- Top housing of a round floor-cleaning robot, 250 mm across, 62 high. Datum: floor under its centre; y rearward, z up.
- Base plate: radius 122.8, z 8 to 9.8, notched 12.1 wide to radius 117.7 at −10° and 190°. Six columns end at z 37, at (±114.5, 2.5), (±55, −98), (±55, 100); 2.6 tapping screws rise through them to z 45.5.
- Loose lid: Ø160 at (0, 14), z 57.6 to 62, with a radius 7 lug at (0, −66). Its magnets, at (±61, 48) and (±22, −48), end at z 58.2 and need steel below.
- Lift-out bin: x ±51.2, y −23.2 to 87.2. Clips reach x ±52.7 at y ±5.5; hooks with tops at z 45.7 reach x ±55.2 at y 11 to 25, and fingers must squeeze them.
- Ø14 button (99, 22); charging plug (99, 37.5); Ø3 lamps (97, −2.5), (99, 46.5).
- Exhaust 32 × 14, centred at z 20, y 119.8.
- Hand load 100 N at (0, −98).
- 200,000 a year.

The shell has to locate many things and pass a hand's weight to the base. ABS, injection moulded, stays flatter than polypropylene over 250 mm. The wall is 1.8 mm with 1° of draft.

Six bosses come down to z 37 and stand on the base's columns, so the 100 N goes through plastic in compression and not through the screws. The screws bite 8.5 mm. Ribs 1.4 mm thick tie the bosses to the side wall.

The lid lies in a recess of radius 80.5, with a bay for its lug. Posts under the magnets take steel screws, whose heads serve as keepers. Round the bin a collar goes down to z 46, just above the hooks, and finger pockets open beside it.

The button's hole is 15 mm, which leaves 0.5 mm all round. Everything draws up or down except the exhaust opening, which needs the one slide. A shallow seam in the top is for looks.

The part in CadQuery (millimetres):

```python
"""Upper shell."""

from math import atan2, degrees, hypot, radians, tan
import cadquery as cq

BODY_R, WALL = 125, 1.8
DRAFT, SHUT_OFF = 1, 3  # degrees: on walls, and on faces where the mould halves meet
TOP, SHOULDER = 62, 9  # height and top edge
PAN = 8  # floor clearance
SKIRT = PAN + 0.4
CEILING = TOP - WALL
NOTCH_ANGLES, NOTCH_W, NOTCH_R = (-10, 190), 7.5, 120
SHELL_SCREWS = [(s * x, y) for x, y in ((114.5, 2.5), (55, -98), (55, 100)) for s in (1, -1)]
COLUMN_TOP = 37
BOSS_D = 5.4
PILOT_D = 2.1
DUCT_END = 119.8
VENT_W = 32
VENT_H = 14
VENT_Z = 20
BIN_X = 50
BIN_Y0 = -22
BIN_Y1 = 86
BIN_ROOM = 1.9
LATCH_Y = 0
LATCH_W = 11
PINCH_X = BIN_X + 2.5
PINCH_Y = 18
PINCH_W = 14
PINCH_T = 1.3
GRIP_X, GRIP_Y = BIN_X + 18, (-11, 33)  # the finger pockets beside the bin's hooks
LID_AT, LID_R, DECK, COLLAR_Z = (0, 14), 80, 57.6, 46
LID_LUG_R = 7
MAGNETS = [(s * x, y) for x, y in ((61, 48), (22, -48)) for s in (1, -1)]
KEEPER_SEAT = DECK - 1.7
KEEPER_FOOT = DECK - 10.3
BUTTON_AT = (99, 22)
BUTTON_D = 14
JACK_AT = (99, 37.5)
LAMPS = [(97, -2.5), (99, 46.5)]


def outline(*corners):
    """A closed sketch through (x, y) or (x, y, corner radius)."""
    sketch = cq.Sketch().polygon([c[:2] for c in corners + corners[:1]])
    for x, y, radius in (c for c in corners if len(c) == 3):
        sketch = sketch.reset().vertices(cq.selectors.NearestToPointSelector((x, y, 0))).fillet(radius)
    return sketch.reset()


def panel(x0, x1, y0, y1, radius=0):
    return outline(*[(x, y, radius) if radius else (x, y) for x, y in ((x0, y0), (x1, y0), (x1, y1), (x0, y1))])


def prism(sketch, z0, z1, draft=DRAFT):
    """The sketch, drawn at z0 and narrowing toward z1."""
    return cq.Workplane("XY", origin=(0, 0, z0)).placeSketch(sketch).extrude(z1 - z0, taper=draft)


def turn(*corners, arc=360):
    """A profile of (radius, z) revolved about z."""
    return cq.Workplane("XZ").placeSketch(outline(*corners)).revolve(arc, (0, 0, 0), (0, 1, 0))


def post(d, z0, z1, draft=0.6):
    """A round boss or hole of diameter d at z0, narrowing toward z1."""
    return turn((0, z0), (d / 2, z0), (d / 2 - abs(z1 - z0) * tan(radians(draft)), z1), (0, z1))


def pilot(z0, z1):
    """The cored hole for a tapping screw that enters at z0."""
    return post(PILOT_D + 0.08, z0, z1, 0.55)


def cut_at(body, tool, points):
    """The body, cut by the tool at each (x, y)."""
    for x, y in points:
        body = body.cut(tool.translate((x, y, 0)))
    return body


def cut_turned(body, tool, angles):
    """The body, cut by the tool turned about z to each angle."""
    for a in angles:
        body = body.cut(tool.rotate((0, 0, 0), (0, 0, 1), a))
    return body


def bin_outline(by=0):
    x, back, r = BIN_X + by, BIN_Y1 + by, 38 + by
    return outline((-x, BIN_Y0 - by, 8 + by), (x, BIN_Y0 - by, 8 + by), (x, back, r), (-x, back, r))


def pockets(by):
    return panel(-GRIP_X - by, GRIP_X + by, GRIP_Y[0] - by, GRIP_Y[1] + by, 8 + by)


def vent_window(y1=BODY_R + 2):
    """The exhaust opening, which widens outward from the duct's end."""
    grow = (y1 - DUCT_END) * tan(radians(DRAFT))
    x, y = VENT_W / 2 + grow, VENT_H / 2 + grow
    window = prism(panel(-x, x, -y, y, 2 + grow), y1, DUCT_END)
    return window.rotate((0, 0, 0), (1, 0, 0), -90).translate((0, 0, VENT_Z))


def shell_body(inset=0):
    """The upper shell's outer form with its two notches, or the room inside it."""
    top, lean = TOP - inset, tan(radians(DRAFT))
    body = turn((0, SKIRT), (BODY_R - inset, SKIRT), (BODY_R - inset - (top - SKIRT) * lean, top, SHOULDER - inset), (0, top))
    grow = (TOP - SKIRT) * lean + inset
    notch = prism(panel(NOTCH_R - grow, BODY_R + 10, -NOTCH_W / 2 - grow, NOTCH_W / 2 + grow, 0.6 + grow), TOP, SKIRT)
    return cut_turned(body, notch, NOTCH_ANGLES)


lift, lug = (LID_AT[0], LID_AT[1] + LID_R + 2), (LID_AT[0], LID_AT[1] - LID_R)

# Backs of the lid's recess, the bin's collar and the finger pockets; bosses and ribs
room = (
    shell_body(WALL)
    .cut(turn((0, TOP), (LID_R + 0.5 + WALL, TOP), (LID_R + 0.3 + WALL, DECK - WALL, 2), (0, DECK - WALL)).translate((*LID_AT, 0)))
    .cut(post(20 + 2 * WALL, TOP, DECK - WALL, 20).translate((*lift, 0)))
    .cut(post(2 * (LID_LUG_R + 0.5 + WALL), TOP, DECK - WALL, DRAFT).translate((*lug, 0)))
    .cut(prism(bin_outline(BIN_ROOM + WALL), DECK, COLLAR_Z))
    .cut(prism(bin_outline(BIN_ROOM + 1.6 + WALL), DECK, DECK - 4, 26))
    .cut(prism(pockets(WALL), DECK, COLLAR_Z))
)
keeper = turn(
    (0, DECK),
    (4.5, DECK),
    (4.4, KEEPER_SEAT - WALL),
    (BOSS_D / 2 + 0.1, KEEPER_SEAT - WALL),
    (BOSS_D / 2, KEEPER_FOOT),
    (0, KEEPER_FOOT),
)
room = cut_at(room, keeper, MAGNETS)
room = cut_at(room, post(BOSS_D + 0.6, TOP, COLUMN_TOP), SHELL_SCREWS)
for x, y in SHELL_SCREWS:
    rib = prism(panel(hypot(x, y) + 1.6, BODY_R + 2, -0.7, 0.7), TOP, COLUMN_TOP + 4, 0.55)
    room = cut_turned(room, rib, [degrees(atan2(y, x))])

# Lid recess with its finger dish and the bay for the lid's lug; bin opening with its lead-in, pockets, and notches for latches and catches
edge = PINCH_X + PINCH_T + 0.55
shell = (
    shell_body()
    .cut(room)
    .cut(turn((0, TOP), (LID_R + 0.5, TOP), (LID_R + 0.3, DECK, 0.6), (0, DECK)).translate((*LID_AT, 0)))
    .cut(post(20, TOP, DECK, 20).translate((*lift, 0)))
    .cut(post(2 * (LID_LUG_R + 0.5), TOP, DECK, 2).translate((*lug, 0)))
    .cut(prism(bin_outline(BIN_ROOM), DECK, COLLAR_Z))
    .cut(prism(bin_outline(BIN_ROOM + 1.6), DECK, DECK - 4, 26))
    .cut(prism(pockets(0), DECK, COLLAR_Z + WALL))
    .cut(prism(panel(-edge, edge, LATCH_Y - LATCH_W / 2 - 1.5, PINCH_Y + PINCH_W / 2 + 1.5, 1), COLLAR_Z + WALL, COLLAR_Z, SHUT_OFF))
)

# The seam of the dummy bumper, from notch to notch
seam = turn(
    (107.4, TOP),
    (108.6, TOP),
    (108.4, TOP - 0.5),
    (107.6, TOP - 0.5),
    arc=360 + NOTCH_ANGLES[0] - NOTCH_ANGLES[1],
)
shell = cut_turned(shell, seam, NOTCH_ANGLES[1:])
shell = cut_turned(shell, prism(panel(107.3, NOTCH_R, -0.6, 0.6), TOP, TOP - 0.5, 20), NOTCH_ANGLES)

# Screw holes, and openings for button, jack, lamps and exhaust
shell = cut_at(shell, post(5.6, DECK, KEEPER_SEAT, 2), MAGNETS)
shell = cut_at(shell, pilot(KEEPER_SEAT, KEEPER_FOOT), MAGNETS)
shell = cut_at(shell, pilot(COLUMN_TOP, CEILING - 0.2), SHELL_SCREWS)
for at, d in ((BUTTON_AT, BUTTON_D + 1), (JACK_AT, 6), *[(lamp, 3.8) for lamp in LAMPS]):
    opening = turn(
        (0, TOP),
        (d / 2 + 0.3, TOP),
        (d / 2, TOP - 0.3),
        (d / 2, CEILING + 0.7),
        (d / 2 + 0.6, CEILING),
        (0, CEILING),
    )
    shell = cut_at(shell, opening, [at])
shell = shell.cut(vent_window())

result = shell
```
